A tray carries a robot's electronics, so that they can be wired on the bench and lowered in as one. Datum: a point on the hull's centreline; x to the left, y to the rear, mm.

- Six M4 standoffs on the floor, at x ±106, y -151, -30 and 151, hold it 6 mm above the floor.
- Circuit boards, middle and hole pattern: driver (0, 112), 141 x 79; power (-68, 25), 81 x 57; controller (60, 25), 91 x 61. Each stands on four M3 standoffs 8 mm high.
- Cased units with M3 threads underneath, spaced along x: router (62, -105), 80; network module (-40, -65), 44; fuse holders (-85, -132) and (-17, -132), 24 each.
- Room: x ±153, y -182 to 185. At y -90 and 50, screw heads on the walls narrow it to x ±141.
- A 600 mm drop stops the machine at about 200 g.
- Weight matters, as the robot is carried by hand.
- 100 a year.

All fixings lie in one plane, so the tray is a flat sheet. I take 1.5 mm 5052-H32, laser-cut, which puts every hole in place in one operation and allows changes without a tool.

At 232 x 320 mm it holds all seven units and stays inside the room given. The six holes for the floor's standoffs are 4.5 mm. Twelve holes of 4.2 mm take clinch standoffs for the boards, so nobody has to hold nuts under the tray. The cased units are screwed from below through eight 3.4 mm holes, which is done on the bench before the tray goes in.

Nine rounded windows take out about 24,900 of 74,200 mm², a third of the sheet, and save 0.1 kg. Under each board the window stays 11 mm inside the board's edge, which leaves metal round the standoffs.

How far so thin a sheet bends toward the floor in the drop is to be tested.

The part in FreeCAD (millimetres):

```python
"""Electronics tray. The solid's origin is the brief's datum, with the sheet's underside on z = 0.

The posts, windows, boards and units are listed on the hull's plan, whose origin lies TRAY_Y ahead of that datum: each y is 20 more than in the brief.
"""

import FreeCAD as App
import Part
from FreeCAD import Vector

LEFT, RIGHT = 1, -1
SIDES = (LEFT, RIGHT)
CLEAR = {2.5: 2.9, 3: 3.4, 4: 4.5, 5: 5.5, 6: 6.6, 10: 11}
STANDOFF_HOLE = {3: 4.2, 4: 7.1}
THIN = 1.5
TRAY_W = 232
TRAY_L = 320
TRAY_Y = 20
TRAY_R = 8
TRAY_POST_X, TRAY_POST_YS = 106, (-131, -10, 171)
BOARD_INSET = 4.5
TRAY_WINDOW_INSET = 11
TRAY_WINDOWS = [((62, -85), (58, 44)), ((46, -34), (96, 26)), ((-88, -56), (26, 68)), ((-36, -84), (52, 18)), ((-90, 130), (22, 56)), ((90, 130), (22, 56))]  # middle and size
BOARDS = {  # middle on the hull's plan, size, and the middles of the sockets
    "driver": ((0, 132), (150, 88), {"battery": (-54, -36), "power": (-25, -38), "control": (56, -38), "left": (41.5, 39), "right": (-32.5, 39)}),
    "power": ((-68, 45), (90, 66), {"in": (-20, 26), "control": (38, 12), "router": (26, -27), "camera": (-2, -27), "network": (12, -27)}),
    "control": ((60, 45), (100, 70), {"power": (-44, 12), "driver": (-25, 29), "right encoder": (-4, 29), "left encoder": (10, 29), "right probe": (23, 29), "left probe": (34, 29),
                                      "network": (-30, -29), "imu": (-12, -29), "right lamp": (20, -29), "left lamp": (32, -29)}),
}
UNITS = {  # middle on the hull's plan, size, and the two screws' distance along x
    "router": ((62, -85), (100, 66, 24), 80),
    "network": ((-40, -45), (60, 44, 20), 44),
    "fuse": ((-85, -112), (54, 20, 12), 24),
    "charge fuse": ((-17, -112), (54, 20, 12), 24),
}


def grid(size, at=(0, 0)):
    return [(at[0] + i * size[0] / 2, at[1] + j * size[1] / 2) for i in (-1, 1) for j in (-1, 1)]


def tray_posts():
    return [(s * TRAY_POST_X, y) for s in SIDES for y in TRAY_POST_YS]


def board_holes(name, at=(0, 0)):
    return grid([v - 2 * BOARD_INSET for v in BOARDS[name][1]], at)


def board_posts():
    return [p for name, (at, *_) in BOARDS.items() for p in board_holes(name, at)]


def unit_screws():
    return [(x + k * apart / 2, y) for (x, y), _, apart in UNITS.values() for k in (-1, 1)]


def rounded_plate(width, length, x=0, y=0):
    plate = Part.makeBox(width, length, THIN, Vector(x - width / 2, y - length / 2, 0))
    corners = [e for e in plate.Edges if abs(e.Vertexes[0].Z - e.Vertexes[1].Z) > THIN / 2]
    return plate.makeFillet(TRAY_R, corners)


tray = rounded_plate(TRAY_W, TRAY_L)

cutters = []
for (x, y), size in TRAY_WINDOWS + [(at, [v - 2 * TRAY_WINDOW_INSET for v in board]) for at, board, _ in BOARDS.values()]:
    cutters.append(rounded_plate(*size, x, y - TRAY_Y))
for d, places in ((CLEAR[4], tray_posts()), (STANDOFF_HOLE[3], board_posts()), (CLEAR[3], unit_screws())):
    for x, y in places:
        cutters.append(Part.makeCylinder(d / 2, THIN + 2, Vector(x, y - TRAY_Y, -1)))

result = tray.cut(cutters)
Part.show(result)
```
